The operator reads and works a control unit through its metal front plate. This part gives the key and display area a clean face and hides the hardware there. In mm: x from the outside of the case's left wall seen from behind, which is 7.5 in from the plate's edge; z up from the shelf.
- Eight key caps, 9 diameter, stand through it at x 28, 44, 60 and 76, z 91 and 107.
- Two lamps at x 87.5, z 91 and 107, behind 5.5 holes in the plate.
- Display module 75 × 27 at x 132, z 99, in a 76 × 28 window of the plate.
- To be hidden: flush standoff heads at x 18.5 and 176.5, z 85.5 and 111.5, and at x 68, z 99.
- To stay free: air slots up to z 75, screw heads of 6 diameter at x 6 and 189, and threads at z 127.
- Wiped with alcohol. 1,500 a year.

Film is the thinnest way to cover the standoffs and still let the keys stand out. I take 0.25 mm polyester, which alcohol does not attack, cut to shape and glued to the plate.

It measures 171 × 42 mm, from x 12 to 183 and z 78 to 120. That covers all five standoff heads, stays 3 mm above the air slots and leaves the plate's screws free.

The display opening is 69 × 21 mm. It laps the module by 3 mm all round, so the gap between module and plate is out of sight. The lamp holes are 3.6 mm and hide the rims of the larger holes behind them.

The key holes are 10 mm, half a millimetre clear of the caps all round, so that the film does not drag on them. Corners have a 2 mm radius, since a sharp corner lifts first when the face is wiped.

CAD program (CadQuery, mm):

```python
"""Overlay."""

import cadquery as cq

WIDTH, LENGTH = 195, 470
CLEAR_D = 3.6
FRONT_T = 3
KEYS = [(28 + 16 * k, z) for z in (107, 91) for k in range(4)]
KEY_HOLE = 10
FRONT_LAMPS = [(87.5, 107), (87.5, 91)]
LCD, LCD_SIZE = (132, 99), (75, 27, 9.5)
OVERLAY, OVERLAY_T = (171, 42), 0.25

face = LENGTH + FRONT_T + OVERLAY_T

result = (
    cq.Workplane("XZ", origin=(0, face, 0))
    .moveTo(WIDTH / 2, LCD[1])
    .rect(OVERLAY[0], OVERLAY[1])
    .moveTo(LCD[0], LCD[1])
    .rect(LCD_SIZE[0] - 6, LCD_SIZE[1] - 6)
    .extrude(OVERLAY_T)
    .edges("|Y")
    .fillet(2)
    .pushPoints(KEYS)
    .circle(KEY_HOLE / 2)
    .cutThruAll()
    .pushPoints(FRONT_LAMPS)
    .circle(CLEAR_D / 2)
    .cutThruAll()
)
```
